Behind this removable lid, in the chest of a small humanoid exhibit figure, are the fuses and plugs of all its drives. The opening is 84 mm wide and 56 mm high in a flat 2 mm sheet; from the middle of its lower edge, M3 threads lie at x ±48, z 3 and z 51, the flat sheet ends 2 mm below the opening, and a bend begins at z 60. A body cover limits the width to x ±56. The lid is in plain view on the figure's open side and should look like technical sheet metal; a separate insulating sheet behind it closes any gaps. Twenty are needed a year.

Staff take this lid off to change a fuse, so it is a flat plate on four screws, driven from the front once the body cover is off.

It is laser-cut from 2 mm 5052, stiff enough over an 84 mm opening, and then anodised. No bend is needed.

The plate is 108 × 61 mm. At the sides it overlaps the opening by 12 mm, which gives the screws room. Below it ends level with the sheet, 2 mm under the opening; above it stops at z 59, 1 mm short of the bend, so it lies flat.

The screw holes are 3.4 mm, so that all four find their threads after bending tolerances. Three long slots of 66 × 3 mm, one of 80 × 4 mm near the top and four short ones near the sides give the technical look. The insulating sheet closes the long ones and the chest's own sheet lies behind the short ones, so they need no guard against fingers or dropped screws.

The part in CadQuery (millimetres):

```python
"""Chest hatch. The slotted plate before the fuses and plugs; it lies in x and y, its back on z = 0.

y is the height above the figure's soles: the opening's lower edge, z 0 in the brief, is at y = 448.
"""

import cadquery as cq

T = 2
CHEST_W = 108
APRON_Z = 446
APRON_SCREWS = (96, 451)
HATCH_TOP = 507
HATCH_SCREW_Z = 499
CLEAR = {2: 2.4, 2.5: 2.9, 3: 3.4, 4: 4.5, 5: 5.5, 8: 9}  # clearance holes


def boxes(points, w, h, r):
    return cq.Workplane("XY").pushPoints(points).rect(w, h).extrude(T).edges("|Z").fillet(r)


def hatch_screws(*heights):
    return [(x, z) for z in heights for x in (-APRON_SCREWS[0] / 2, APRON_SCREWS[0] / 2)]


result = (
    boxes([(0, (APRON_Z + HATCH_TOP) / 2)], CHEST_W, HATCH_TOP - APRON_Z, 2)
    .cut(boxes([(0, 462 + 8 * k) for k in range(3)], 66, 3, 1.4))
    .cut(boxes([(0, HATCH_SCREW_Z)], 80, 4, 1.5))
    .cut(boxes([(-46, 483), (46, 483)], 6, 10, 1.5))
    .cut(boxes([(-46, 464), (46, 464)], 3, 10, 1.4))
    .pushPoints(hatch_screws(APRON_SCREWS[1], HATCH_SCREW_Z))
    .circle(CLEAR[3] / 2)
    .cutBlind(T)
)
```
